A square steel bar slides in and out of a square steel tube on a robot's arm and carries an aimed instrument at its tip. Something has to guide the bar in the tube's mouth with at most 0.3 mm of play on each side, and without grease.

Measured from the mouth into the tube, in mm:

- Tube: 32 square outside, 28 square inside, painted outside.
- Bar: 25 square with rounded corners, painted. At full stroke its rear end is 132 inside the mouth, and it must still be held over as much length as possible.
- The guide must not be drawn out or pushed in by the bar.
- Load: 6 kg at 790 beyond the mouth, at full stroke.
- Motion: 505 stroke at 17 mm/s, a few times a day.
- Rain and dust.
- 25 a year.

Only 1.5 mm is free between bar and tube on each side, so this is a thin square sleeve. At 25 a year a mould doesn't pay, and milling a long square bore with a 1.2 mm wall is hardly possible. Printed nylon powder gives the shape directly, and PA12 slides dry on painted steel. In time the pressed ends will wear the bar's paint, which then has to be touched up.

The sleeve goes 125 mm in, 7 mm short of the bar's rear end at full stroke, so its whole length works. There 6 kg at 790 mm gives 47 N·m. Over some 110 mm between the pressed ends that is under 500 N each, a light load for nylon.

Outside it is 27.8 mm, for 0.1 mm of glue on each side. The bore is 25.4 mm, so the bar has 0.2 mm a side. Its paint, some 0.08 mm thick, leaves 0.12 mm. That covers the roughness of the print, but not its error, which can be some 0.3 mm across; nor does the gap for the glue. So before it is glued, each sleeve must be tried in its tube and on its painted bar and filed where it binds, and one with over 0.3 mm of play a side must be printed anew. A flange of 33 mm square, 3 thick, lies on the tube's mouth and stops the sleeve from creeping inward; the glue holds it the other way.

The sleeve's outer corners are rounded to 2.5 mm, because a rolled tube with a 2 mm wall has inside corners of some 1 to 2 mm. A radius of 0.5 mm would clear 0.8 mm at most, and the sleeve wouldn't go in; 2.5 mm clears up to 2.8 mm, and still leaves a wall of 1 mm there. A welded tube also has a seam inside, which the gap of 0.1 mm doesn't clear. If the tube is a welded one, its designer is therefore asked to have that seam filed flush over 125 mm from the mouth.

The model, in FreeCAD:

```python
"""Liner. The tube's mouth is at z = 0, and the sleeve runs into the tube toward -z."""

import FreeCAD as App
import Part
from FreeCAD import Vector

CHORD_WALL = 2
LEFT_TUBE = 32
LEFT_BAR = 25
LINER = (125, 3)


def pad(half, radius, bottom, top):
    """A square block centred on the z axis, with rounded upright edges."""
    block = Part.makeBox(2 * half, 2 * half, top - bottom, Vector(-half, -half, bottom))
    middle = (bottom + top) / 2
    upright = [e for e in block.Edges if abs(e.CenterOfMass.z - middle) < 1e-6]
    return block.makeFillet(radius, upright)


sleeve = pad(LEFT_TUBE / 2 - CHORD_WALL - 0.1, 2.5, -LINER[0], 0)  # clears the rounded corners inside a rolled tube
flange = pad(LEFT_TUBE / 2 + 0.5, 2, 0, LINER[1])
bore = pad(LEFT_BAR / 2 + 0.2, 1, -LINER[0] - 1, LINER[1] + 1)

liner = sleeve.fuse(flange).removeSplitter().cut(bore).removeSplitter()

result = liner
Part.show(result)
```
